This cover closes the rear left quarter of a robot's round base, 25 a year, and must come off without lifting anything above it. Measured from the robot's axis and the floor, its outer radius falls from 256.5 mm at height 121 through 245.5 at 190 and 221 at 280 to 215.5 at 309. It ends at the rear seam and, at the left side, 13 mm behind the axis, where a strip follows. It stands on a plate at 121 with two 6 mm pins, 5 high, at 94 left, 212 back and 223 left, 64 back. An M2.5 thread faces rearward at 11.5 left, 200 back, 296.5 high. A service panel, 140 x 64, centred on the seam at height 178 with its face 225 back, must stay accessible. Hands may tug with 50 N.

A bulging skin with sockets, ribs and half a window, 25 times a year, suits PA12 sintered in powder: no mould, and all fittings in one piece. It is filled, sanded and painted white.

The skin is 3 mm. Ribs reaching 10 mm in from the outside stiffen the side seam, the rear seam above the window and the rim, where a thin shell would flap.

Two 13 mm bosses drop over the pins. Their holes are 7 mm wide and 7 deep, so paint and print scatter don't jam them. One screw at the top, through a 4 mm pad, then keeps the shell down. Undo it, lift the shell by 6 mm, and it pulls away to the rear. The screw's hole, 2.9 mm wide, and the well round its head, 4.8 mm wide, are upright slots, 1 mm longer each way. Round ones would leave the screw under 0.2 mm up or down, while print scatter of 0.3% over the 175.5 mm from foot to thread is 0.5 mm, so on a tall shell the screw wouldn't start. The slots let a tug lift the shell by under 2 mm, and the 5 mm pins still hold with that much lift.

The window overlaps the panel by 2 mm all round. Its 3 mm frame reaches in to 1 mm from the panel's face, so the gap is hidden but the panel carries no load from the shell.

CAD program (CadQuery, mm):

```python
"""Rear shell left.

Drawn on the robot's axis, x to its left, y to its back and z up from the floor: first as the front quarter, then mirrored to the rear.
The result is moved and tilted as it lies in the printer; REAR_SHELL_NEST puts it back on the robot.
"""

import math
import cadquery as cq

CLEAR = {2: 2.4, 2.5: 2.9, 3: 3.4, 4: 4.5, 5: 5.5, 6: 6.6, 8: 9}  # ISO 273 medium


def sin(degrees):
    return math.sin(math.radians(degrees))


def cos(degrees):
    return math.cos(math.radians(degrees))


def polar(r, degrees):
    return r * cos(degrees), r * sin(degrees)


WALL, SEAM, STRIP_W = 3, 0.5, 26  # printed covers, the gap between them, the strips over the side seams
BASE_Z = 116
BASE_T = 5
BASE_TOP = BASE_Z + BASE_T
SHELL_ROWS = [(256.5, BASE_TOP), (252.5, 150), (245.5, 190), (235, 235), (221, 280)]
SHELL_RIM = (215.5, 309)  # a steeper band under the rim
SHELL_SOCKETS = [polar(232, a) for a in (-66, -16)]
PIN_D = 6
PIN_L = 5
CLIP_SCREW_X, CLIP_SCREW_Z = 11.5, 296.5
CLIP_Y = 200
PAD_T = 4
SEAM_FLOAT = 1  # of a seam screw in its slot, up and down
PANEL_Y, PANEL_Z, PANEL_W, PANEL_H, PANEL_T, PANEL_LAP = 222, 178, 140, 64, 3, 2  # it stands on the frame, behind a window in the rear shells


def block(x0, x1, y0, y1, z0, z1):
    center = ((x0 + x1) / 2, (y0 + y1) / 2, (z0 + z1) / 2)
    return cq.Workplane("XY", origin=center).box(abs(x1 - x0), abs(y1 - y0), abs(z1 - z0))


def rods(places, d, z0, z1):
    """A cylinder from z0 to z1 on the axis of each point."""
    return cq.Workplane("XY", origin=(0, 0, z0)).pushPoints(places).circle(d / 2).extrude(z1 - z0)


REAR_SHELL_NEST = (
    cq.Location((150, 150, 200))
    * cq.Location((0, 0, 0), (1, 0, 0), 89)
    * cq.Location((0, 0, 0), (0, 1, 0), 48)
    * cq.Location((0, 0, 0), (0, 0, 1), 9)
)


def shell_body(grow, low=0.0, high=0.0):
    """The solid inside the lower shell's skin, grown outward; low and high lengthen its ends."""
    rows = [(r + grow, z) for r, z in SHELL_ROWS]
    rim = (SHELL_RIM[0] + grow, SHELL_RIM[1])
    bottom, top = rows[0][1] - low, rim[1] + high
    profile = cq.Workplane("XZ").spline(rows).lineTo(*rim)
    if high:
        profile = profile.lineTo(rim[0], top)
    profile = profile.lineTo(0, top).lineTo(0, bottom)
    if low:
        profile = profile.lineTo(rows[0][0], bottom)
    return profile.close().revolve(360, (0, 0, 0), (0, 1, 0)).rotate((0, 0, 0), (0, 0, 1), 180)


def seam_well(x, y, z):
    """Upright slot for a seam screw and its head, as the print scatters in height."""
    shank, head = [
        cq.Workplane("XZ", origin=(x, y - start, z)).slot2D(2 * SEAM_FLOAT + d, d, 90).extrude(end - start)
        for d, start, end in ((CLEAR[2.5], 0, PAD_T), (4.8, PAD_T, 30))
    ]
    return shank.union(head)


def shell_quarter():
    """The front left quarter. It drops onto two pins in the base plate, and one seam screw keeps it there."""
    edge, low, high = -STRIP_W / 2, SHELL_ROWS[0][1], SHELL_RIM[1]
    room = (
        shell_body(-WALL, 1, 1)
        .cut(block(0, 300, edge - WALL, 0, low - 2, high - 9))  # rib along the side seam
        .cut(block(-1, SEAM / 2 + WALL, -300, 0, 215, high - 13))  # rib along the middle seam
        .cut(rods([(0, 0)], 600, high - 13, high - 9))  # rib under the rim
    )
    fittings = block(4, 19, -CLIP_Y, -230, CLIP_SCREW_Z - 7, CLIP_SCREW_Z + 5)
    for x, y in SHELL_SOCKETS:
        fittings = fittings.union(
            block(0, 30, -2.5, 2.5, low + 1, low + 22)
            .rotate((0, 0, 0), (0, 0, 1), math.degrees(math.atan2(y, x)))
            .translate((x, y, 0))
        )
    fittings = fittings.intersect(shell_body(-WALL / 2))
    return (
        shell_body(0)
        .intersect(block(SEAM / 2, 300, -300, edge, 0, 400))
        .cut(room)
        .cut(shell_body(-10, 1, 1))
        .union(fittings)
        .union(rods(SHELL_SOCKETS, 13, low, low + 23))
        .cut(rods(SHELL_SOCKETS, PIN_D + 1, low, low + PIN_L + 2))
        .cut(seam_well(CLIP_SCREW_X, -CLIP_Y, CLIP_SCREW_Z))
    )


def rear_shell():
    """The rear left quarter, with half of the window that frames the service panel."""
    half, high = PANEL_W / 2 - PANEL_LAP, PANEL_H / 2 - PANEL_LAP
    frame = block(
        SEAM / 2, half + WALL, -PANEL_Y - PANEL_T - 1, -300, PANEL_Z - high - WALL, PANEL_Z + high + WALL
    ).intersect(shell_body(-WALL / 2))
    return (
        shell_quarter()
        .union(frame)
        .cut(block(-1, half, -PANEL_Y, -300, PANEL_Z - high, PANEL_Z + high))
        .mirror("XZ")
    )


result = cq.Workplane(obj=rear_shell().val().moved(REAR_SHELL_NEST.inverse))
```
